Upper handle of a hand rivet gun, hinged in a cast frame. Datum is its hinge pin, 7.85 mm in diameter; x runs back, z up, handles shut.

- A trunnion, 10.85 mm round and 19 mm long, sits across the lever at x 8.1, z -12.9 and pushes a rod with 6.9 kN.
- The frame's cheeks stand 19.6 mm apart at z -28.5 and wider above.
- Four ribs, topped at z -28.5 between x 17 and 40 and 11.2 mm apart there across the frame, stop the lever 1.5° beyond shut. It opens 37°.
- A spring coil, 26 mm across and 10 mm wide, lies at x 28.5, z -25.5. Its leg presses up on the lever at x 115, z 3.4.
- A soft sleeve, 98 mm long, is pulled on from x 121 and must not creep off.

The hand presses with up to 500 N at x 205. Light weight matters. 50,000 a year.

A channel of 3 mm S355 sheet, open below, gives two cheeks for pin and trunnion and a smooth back for the hand. A progressive die pierces, trims and bends it; the eyes are reamed in line afterwards. It is 19 mm wide, so it runs between the frame's cheeks, and 13 mm inside, which clears the coil.

The cheeks are deep at the front, where a flat belly lands on the ribs, and taper to 9.6 mm just inside the sleeve. There 500 N x 76 mm on 109 mm³ is about 350 MPa, right at yield: the weak spot, accepted for a slim grip.

The back begins 20 mm behind the pin. Ahead of it the bend's relief is shallow and sweeps up into the ear at R12, because that edge is in tension. Inner bends are 3 mm, one thickness. Two notches, 0.8 mm deep, in the lower edges hold the sleeve.

The part in CadQuery (millimetres):

```python
"""Lever."""

import math

import cadquery as cq


def turned(x, y, angle):
    """The vector (x, y) turned about the origin, in degrees."""
    c, s = math.cos(math.radians(angle)), math.sin(math.radians(angle))
    return cq.Vector(x * c - y * s, x * s + y * c)


LEVER_PIN = cq.Vector(54, 90.5)
JOINT = cq.Vector(46.5, 62)
JOINT_ANGLE = 45
SQUEEZE = 1.5
WIDTH = 28
HANDLE_W = 19
RIB_TOP = 62
SHEET, BEND_R = 3, 3
LEVER_BACK, LEVER_EDGE = 7.5, [(70, -15.3, 60), (96, -5.8, 80)]  # from the lever pin
LEVER_WEB, LEVER_END, BELLY, EAR_R, EAR_X = 20, 216, (7, 45), 8.5, -16.5
RELIEF, RELIEF_R, EAR_REAR = 8, 12, 5  # the bend's relief is wide and shallow, and sweeps up into the ear
GRIP_X = 175
BARBS, BARB_H, BARB_LEN = (60, 78), 0.8, 8  # from the mouth
LEVER_DEPTHS = [(0, 10.5), (8, 9.6), (40, 9.6), (LEVER_PIN.x + LEVER_END - GRIP_X, 8.6)]  # of the steel inside
PIN_D = 8
TRUNNION_D = 11
CRANK_AT = 22
ALONG = turned(1, 0, JOINT_ANGLE)  # the line of the rod that the trunnion pushes, up and back
CRANK = JOINT + ALONG * CRANK_AT - LEVER_PIN


def outline(*corners):
    """A sketch from corners (x, y) or (x, y, radius)."""
    points = [c[:2] for c in corners]
    face = cq.Sketch().polygon(points + points[:1])
    for x, y, radius in (c for c in corners if len(c) == 3):
        face = face.vertices(cq.selectors.NearestToPointSelector((x, y, 0))).fillet(radius).reset()
    return face


def cross_holes(*holes):
    """Bores through both cheeks, each (place, diameter)."""
    bores = cq.Workplane("XZ")
    for (x, y), d in holes:
        bores = bores.moveTo(x, y).circle(d / 2)
    return bores.extrude(WIDTH, both=True)


def barb_notches(depths):
    """Notches in a handle's edge, as (distance from the grip's mouth, depth); the stretched grip sinks into them."""
    return [[(x + dx, row_at(depths, x + dx)[0] + rise) for dx, rise in ((-2 * BARB_LEN, BARB_H), (0, BARB_H), (0, -BARB_H))] for x in BARBS]


def lever_cheek():
    """One cheek below its bend, about the lever pin. Its belly closes flat on the frame's ribs, and never leaves the spring's coil."""
    top = LEVER_BACK - BEND_R - SHEET
    *handle, end = [(GRIP_X + x - LEVER_PIN.x, LEVER_BACK - depth) for x, depth in LEVER_DEPTHS]
    front, rear = (turned(x, RIB_TOP - LEVER_PIN.y, SQUEEZE) for x in BELLY)
    ear, notch = LEVER_WEB - RELIEF, top - SHEET / 2
    cheek = outline((LEVER_WEB, top), (LEVER_WEB, notch, 1.4), (ear, notch, RELIEF_R), (EAR_REAR, EAR_R, EAR_R), (EAR_X, EAR_R, EAR_R), (front.x, front.y, 6), (rear.x, rear.y, 25),
                    *LEVER_EDGE, *handle, (*end, 1.5), (LEVER_END, top))
    for barb in barb_notches(LEVER_DEPTHS):
        points = [(GRIP_X + x - LEVER_PIN.x, LEVER_BACK - depth) for x, depth in barb]
        cheek = cheek.polygon(points + points[:1], mode="s")
    return cheek


def row_at(rows, x):
    a, b = next(pair for pair in zip(rows, rows[1:]) if x <= pair[1][0])
    return [u + (v - u) * (x - a[0]) / (b[0] - a[0]) for u, v in zip(a[1:], b[1:])]


half, top = HANDLE_W / 2, LEVER_BACK - BEND_R - SHEET
inside = half - SHEET
channel = outline((half, top - 1), (half, LEVER_BACK, BEND_R + SHEET), (-half, LEVER_BACK, BEND_R + SHEET), (-half, top - 1),
                  (-inside, top - 1), (-inside, LEVER_BACK - SHEET, BEND_R), (inside, LEVER_BACK - SHEET, BEND_R), (inside, top - 1))
lever = cq.Workplane("YZ").workplane(offset=LEVER_WEB).placeSketch(channel).extrude(LEVER_END - LEVER_WEB)
for offset in (half - SHEET, -half):
    lever = lever.union(cq.Workplane("XZ").workplane(offset=offset).placeSketch(lever_cheek()).extrude(SHEET))
lever = lever.cut(cross_holes(((0, 0), PIN_D), ((CRANK.x, CRANK.y), TRUNNION_D)))

result = lever
```
